A compass card turns and tilts on this part, which must let it settle with very little friction. It presses into a 2.5 mm hole, 2.4 mm deep, in a brass pillar; measured from the bottom of that hole, its point stands at 10 mm in a sapphire cup of 90° with a 0.15 mm radius, and between 8.4 and 9.2 mm it passes through a 1.8 mm throat in the card's hub. The card tilts up to 9°, the throat may push sideways with 2 N, and the compass is used outdoors, so rust on the point would spoil it.

Friction depends on the point, so I use 420 stainless steel, which can be hardened and resists rust. It is turned, hardened, ground and polished.

The cone is 60° with a tip radius of 0.06 mm. Inside the 90° cup that leaves 15° on each side, more than the card's 9° of tilt, and the tip is smaller than the cup's 0.15 mm radius, so it touches only at the bottom.

Below the cone a 1.2 mm needle leaves 0.3 mm all round in the throat. A side push of 2 N there, 6.6 mm above the needle's root, gives 13 N·mm and about 80 MPa.

The shank is 2.53 mm for the press fit, with a tapered lead 0.7 mm long. Its shoulder lets a hollow punch drive it to the bottom of the hole without touching the point.

CAD program (FreeCAD, mm):

```python
"""Pivot."""

import FreeCAD as App
import Part
from FreeCAD import Vector
from math import cos, radians, sin, tan

PLAY = 0.1
PRESS = 0.03
EDGE = 0.3  # chamfers and broken edges
FILM = 0.2
FLOOR_Z = 2.8
CARD_T = 0.3
CARD_Z = 11.1
HUB_H = 2.8
JEWEL_H = 1.2
JEWEL_LIP = 0.5
JEWEL_CUP = 0.8
PILLAR_H = 3.1
PIVOT_D, PIVOT_SEAT, PIVOT_LEAD, NEEDLE_D, PIVOT_CONE, PIVOT_TIP = 2.5, 2.4, 0.7, 1.2, 60, 0.06
HUB_Z = CARD_Z + CARD_T + FILM
JEWEL_SEAT = HUB_H - JEWEL_LIP - JEWEL_H
PIVOT_Z = FLOOR_Z + PILLAR_H - PIVOT_SEAT
PIVOT_L = HUB_Z + JEWEL_SEAT + JEWEL_CUP - PIVOT_Z

shank, needle, root = (PIVOT_D + PRESS) / 2, NEEDLE_D / 2, 2 * PLAY
half = radians(PIVOT_CONE / 2)
tip_z = PIVOT_L - PIVOT_TIP  # centre of the rounded tip
cone_z = tip_z + PIVOT_TIP / sin(half) - needle / tan(half)  # where the needle's cone begins
mid = (radians(90) + half) / 2  # halfway along the tip's arc

points = [Vector(x, 0, z) for x, z in [
    (0, PIVOT_L), (0, 0), (shank - EDGE, 0), (shank, PIVOT_LEAD), (shank, PIVOT_SEAT), (needle + root, PIVOT_SEAT),
    (needle, PIVOT_SEAT + root), (needle, cone_z),
    (PIVOT_TIP * cos(half), tip_z + PIVOT_TIP * sin(half)),
]]
tip = Part.Arc(points[-1], Vector(PIVOT_TIP * cos(mid), 0, tip_z + PIVOT_TIP * sin(mid)), points[0])
profile = Part.Wire(Part.makePolygon(points).Edges + [tip.toShape()])
pivot = Part.Face(profile).revolve(Vector(0, 0, 0), Vector(0, 0, 1), 360)

result = pivot
Part.show(result)
```
